Design the strut on which a crimper's toggle stands. It passes the toggle's thrust down into the lower jaw, so that this force stays inside the head. The datum is the anchor pin's axis.

- **Anchor:** the lower jaw has two cheeks, each 4 mm thick and 4 mm apart, with 10.06 mm bores. Their tops lie 8.5 mm above the axis, and rise from 10.5 mm in front of it. Behind it they slope down to 3 mm above it at 8.5 mm back, and run on level. Between them the jaw leaves 9 mm of room below the axis. A 10.02 mm pin, 11.6 mm long, turns in them.
- **Knee:** 25 mm above the anchor. A link 3.8 mm thick, with an eye of 8 mm radius, carries a 10.02 mm pin, 11.6 mm long, which is fixed in the link.
- **Motion:** with the jaws shut the strut stands nearly upright. It leans back up to 24 degrees as they open.
- **Load:** 10.5 kN in compression, or about 18 kN in a jam.
- **Room:** side plates 12 mm apart. The upper jaw's tail comes within 8.6 mm of the knee pin's axis.
- **Care:** oil before each shift.
- **Volume:** 1,500 a year.

The two ends meet opposite neighbours. The anchor lies between two cheeks, so the strut has a 3.8 mm tongue there. The knee encloses a single link, so the top is a fork 11.6 mm wide with a 4 mm slot.

The tongue is the thinner end: 10,500 / (16 × 3.8) = 173 N/mm² in compression, and about 300 in a jam. Its pin is pressed in and turns in the jaw's cheeks. The knee pin runs in the fork's 10.06 mm bores at 10,500 / (10 × 7.6) = 138 N/mm², which needs hard surfaces and oil. Hence 42CrMo4, milled from a laser-cut blank, hardened and ground.

The full width begins 11 mm above the anchor. That is 2.5 mm over the jaw's cheeks when upright, and still clears them at 24 degrees of lean. The fork's slot ends 15 mm up in a 2 mm radius, so 4 mm of solid metal joins fork and tongue. This bridge is stressed more than the tongue: each arm's 5,250 N acts 2.95 mm outside the middle of its half of the tongue, and 5,250 × 2.95 / (16 × 4² / 6) = 363 N/mm² of bending at the slot's root, or about 620 in a jam. Hardened and tempered 42CrMo4 of this thickness yields at 900 or more.

The part in OpenSCAD (millimetres):

```openscad
// Toggle strut. The origin is on the anchor pin's axis, midway across the strut; x points up to the knee and z lies along the pins.
// KNEE_PIN and ANCHOR_PIN are places (back, up) from the jaws' pivot; only the distance between them counts here.

$fn = 96;

PLATE_T = 4;
LINK_T = 3.8;
FORK_W = 11.6;
PIN_D = 10;
RUN = 0.06;
KNEE_PIN = [38, -1];
ANCHOR_PIN = [39, -26];
EYE_R = 8;
LUG_R = 8.5;
STRUT_TONGUE = LUG_R + 2.5;
STRUT_THROAT = EYE_R;
STRUT_ROOT_R = 0.5;
STRUT_L = norm(ANCHOR_PIN - KNEE_PIN);
eps = 0.1;

module slot(length, d) {
    hull()
        for (x = [-length / 2, length / 2])
            translate([x, 0]) circle(d = d);
}

module rounded_rectangle(size, r) {
    offset(r = r) offset(delta = -r) square(size, center = true);
}

module strut() {
    difference() {
        linear_extrude(FORK_W, center = true)
            difference() {
                translate([STRUT_L / 2, 0]) slot(STRUT_L, 2 * EYE_R);
                circle(d = PIN_D);
                translate([STRUT_L, 0]) circle(d = PIN_D + RUN);
            }
        rotate([90, 0, 0])
            linear_extrude(2 * (EYE_R + eps), center = true) {
                for (side = [-1, 1])
                    translate([0, side * (LINK_T + FORK_W) / 2])
                        rounded_rectangle([2 * STRUT_TONGUE, FORK_W], STRUT_ROOT_R);
                translate([STRUT_L, 0]) slot(2 * STRUT_THROAT, PLATE_T);
            }
    }
}

strut();
```
